Inside a robot's elbow, a ball bearing sits in an aluminium plate and locates a long drive shaft along its axis. Something has to keep the bearing from coming out of the plate.

- The bearing is 20 × 42 × 12 and lies flush with the plate's face, in a pocket open to that side.
- A gear on the shaft turns close by. Its hub, 34 mm in diameter, starts 1.5 mm off the plate, and its toothed disc starts 12 mm off.
- Openings for neighbouring gears begin 54 mm from the shaft's axis.
- The plate is 20 mm thick and can be tapped around the pocket, clear of three M8 threads that enter 15 mm deep from its far face. They lie 35, 40 and 45 mm from the shaft's axis, at 17°, 92° and 169° from the part's x axis.
- Thrust is up to about 500 N, in grease.
- One per robot, 120 a year.

The part has to press on the bearing's outer ring and miss the turning hub. A bore of 37 mm does both: it overlaps the 42 mm ring by 2.5 mm all round and leaves 1.5 mm to the hub.

A flat ring of 3 mm mild steel is ample, since three M4 screws share 500 N. It is laser-cut, then drilled and countersunk. It needs no paint because it runs in grease.

The screws sit on a 54 mm circle, so their threads go into solid plate 4 mm or more outside the pocket. The first stands at 55°, which keeps all three at least 18 mm from the M8 threads, centre to centre. An outside diameter of 66 mm covers their heads and stays well short of the neighbouring openings. The countersinks are 2.45 mm deep, so the heads lie flush and the gear's disc keeps its full 9 mm of clearance.

The part in build123d (millimetres):

```python
"""Bearing retainer."""

from collections import namedtuple
from math import acos, cos, radians, sin, tan
from build123d import *

POINT = 118  # of a drill
CLEARANCE = {3: 3.4, 4: 4.5, 5: 5.5, 6: 6.6, 8: 9, 10: 11, 12: 13.5, 16: 17.5, 20: 22}
COUNTERBORE = {5: 10, 6: 11, 8: 15, 10: 18, 12: 20, 16: 26, 20: 36}
RETAINER = (37, 66, 3)
RETAINER_BOLTS = 54
CUT = Mode.SUBTRACT


def polar(r, angle):
    return r * cos(radians(angle)), r * sin(radians(angle))


def ring(r, count, start=None):
    """Points on a bolt circle, half a step off the x axis unless start says otherwise."""
    return [polar(r, (180 / count if start is None else start) + 360 * k / count) for k in range(count)]


def on(plane, points, height=0):
    return [plane.location * Pos(x, y, height) for x, y in points]


def outline(points, radius=0):
    """A face from corners (x, y) or (x, y, corner radius)."""
    spots, stops = [Vector(*p[:2]) for p in points], []
    for k, p in enumerate(spots):
        r = points[k][2] if len(points[k]) > 2 else radius
        u, v = (spots[k - 1] - p).normalized(), (spots[(k + 1) % len(spots)] - p).normalized()
        half = acos(max(-1, u.dot(v))) / 2
        stops.append([p + u * (r / tan(half)), p + (u + v).normalized() * (r / sin(half) - r), p + v * (r / tan(half))] if r else [p])
    edges = []
    for here, ahead in zip(stops, stops[1:] + stops[:1]):
        edges += [Edge.make_three_point_arc(*here)] if len(here) > 1 else []
        edges.append(Edge.make_line(here[-1], ahead[0]))
    return upward(edges)


def upward(edges):
    """The face inside the edges, looking along +z."""
    face = Face(Wire(edges))
    return face if face.normal_at().Z > 0 else Face(Wire([e.reversed() for e in edges[::-1]]))


def turned(profile, at=Plane.XY, mode=Mode.ADD):
    """Revolves corners (r, z) or (r, z, radius) about the plane's normal."""
    revolve(outline(profile).moved(Plane(at.origin, at.x_dir, -at.y_dir).location), Axis(at.origin, at.z_dir), mode=mode)


def sleeve(r0, r1, z0, z1):
    return [(r0, z0), (r1, z0), (r1, z1), (r0, z1)]


Holes = namedtuple("Holes", "places d depth thread thread_depth pitch counterbore countersink ream", defaults=(0, 0, 0, 0, 0, False))


def clear(places, size, depth, counterbore=0, countersunk=False):
    return Holes(places, CLEARANCE[size], depth + 1, counterbore=counterbore and (COUNTERBORE[size], counterbore),
                 countersink=countersunk and round(2.24 * size + 0.4, 1))


def drill(*patterns):
    for h in patterns:
        r = h.d / 2
        side = [(h.thread / 2, 0), (h.thread / 2, -h.thread_depth), (r, -h.thread_depth)] if h.thread else [(r, 0)]
        if h.counterbore:
            side = [(h.counterbore[0] / 2, 0), (h.counterbore[0] / 2, -h.counterbore[1]), (side[0][0], -h.counterbore[1]), *side[1:]]
        if h.countersink:
            side = [(h.countersink / 2, 0), (r, r - h.countersink / 2)]
        section = outline([(0, 0), *side, (r, -h.depth), (0, -h.depth - r / tan(radians(POINT / 2)))])
        tool = Solid.revolve(section.moved(Plane.XZ.location), 360, Axis.Z)
        add([tool.moved(p) for p in h.places], mode=CUT)


RETAINER_SCREWS = ring(RETAINER_BOLTS / 2, 3, 55)
RETAINER_FIXING = clear(on(Plane.XY, RETAINER_SCREWS, RETAINER[2]), 4, RETAINER[2], countersunk=True)

with BuildPart() as p:
    turned(sleeve(RETAINER[0] / 2, RETAINER[1] / 2, 0, RETAINER[2]))
    drill(RETAINER_FIXING)

result = p.part
```
